Each of the two cell modules in our battery case stands on a bearer fixed to the sheet steel floor. Take the module's middle as x = y = 0 and the floor's upper face as z = 0, in mm.

A module weighs about 21 kg. M6 bolts come down through its end plates at x ±205.7, y ±33 and reach 13.7 below the module's underside. The depot changes modules with a hoist, from above; nobody can hold a nut under the floor. To guide a hanging module, the end plates have 7 mm bores at (205.7, 10) and (-205.7, -10).

The side walls stand at x ±218.8, and the cabinet's support rails carry the case close beneath them. The next bearer's middle is 179 away in y. The floor has 4 mm jig holes at (150, 59) and (-150, -59). We need 6,000 a year.

Threads must wait under the module, with room for bolt ends that reach 13.7 mm down. A hat section 15 mm high provides both and keeps the bolts 1.3 mm off the floor.

I laser-cut and bend it from 2 mm DC01 steel, which takes press-in M6 nuts in four 8.7 mm holes and spot-welds to the floor through a 15 mm foot along each side. The top is 100 mm wide, so the nuts, on 66 mm centres, sit well inside the upright webs.

At 430 mm long it ends 3.8 mm short of each wall. The webs stiffen the floor across almost its whole width, so the module's 21 x 9.81 = 206 N reaches the support rails at the sides without leaning on thin sheet in the middle.

Two 6.5 mm holes hold pilot pins that lead the end plates onto the nuts. Two 4 mm holes in the feet match the floor's for the welding jig.

The model, in OpenSCAD:

```openscad
// Bearer.

$fn = 96;

CLINCH_HOLE = 8.7;  // M6 shank
JIG_HOLE = 4;  // the welding jig's pins pass through the floor and place bulkhead, bearers and rear panel
JIG_X = 150;
BEARER_L = 430;
BEARER_W = 100;
BEARER_H = 15;
BEARER_FOOT = 15;
BEARER_T = 2;
BEARER_R = 2;
BEARER_JIG_Y = 59;
PILOT_Y = 10;
PILOT_HOLE = 6.5;
CELLS = 8;  // in each of two modules
CELL_T = 47.8;
PAD_GAP = 2;
LINER_T = 0.5;
CELL_PITCH = CELL_T + PAD_GAP;
STACK_L = CELLS * CELL_PITCH - PAD_GAP + 2 * LINER_T;
PLATE_T = 14;
PLATE_X = (STACK_L + PLATE_T) / 2;
PLATE_BOLT_Y = 33;

eps = 0.01;

function reversed(points) = [for (i = [len(points) - 1 : -1 : 0]) points[i]];

// A symmetric line from its right half, which runs from the middle outward.
function both_sides(half) = concat([for (p = reversed(half)) [-p[0], p[1]]], half);

// Quarter of a circle from angle a, turning by sweep.
function arc(centre, r, a, sweep) =
    let (n = $fn / 4)
    [for (i = [0 : n]) centre + r * [cos(a + sweep * i / n), sin(a + sweep * i / n)]];

function corners(dx, dy) = [for (i = [-1, 1], j = [-1, 1]) [i * dx / 2, j * dy / 2]];

BEARER_JIG_HOLES = [for (s = [-1, 1]) [s * JIG_X, s * BEARER_JIG_Y]];
PILOTS = [for (s = [-1, 1]) [s * PLATE_X, s * PILOT_Y]];
MODULE_BOLTS = corners(2 * PLATE_X, 2 * PLATE_BOLT_Y);

y = (BEARER_W - BEARER_T) / 2;
low = BEARER_T / 2;
high = BEARER_H - BEARER_T / 2;
bend = BEARER_R + BEARER_T / 2;  // radius of the sheet's middle line

// Right half of the hat's line, at distance d above the sheet's middle.
function hat(d) = concat(
    arc([y - bend, high - bend], bend + d, 90, -90),
    arc([y + bend, low + bend], bend - d, 180, 90),
    [[BEARER_W / 2 + BEARER_FOOT, low + d]]
);

module holes(points, d) {
    for (p = points)
        translate([p[0], p[1], -eps])
            cylinder(d = d, h = BEARER_H + 2 * eps);
}

module bearer() {
    difference() {
        rotate([90, 0, 90])
            linear_extrude(BEARER_L, center = true)
                polygon(concat(
                    both_sides(hat(BEARER_T / 2)),
                    reversed(both_sides(hat(-BEARER_T / 2)))
                ));
        holes(MODULE_BOLTS, CLINCH_HOLE);
        holes(PILOTS, PILOT_HOLE);
        holes(BEARER_JIG_HOLES, JIG_HOLE);
    }
}

bearer();
```
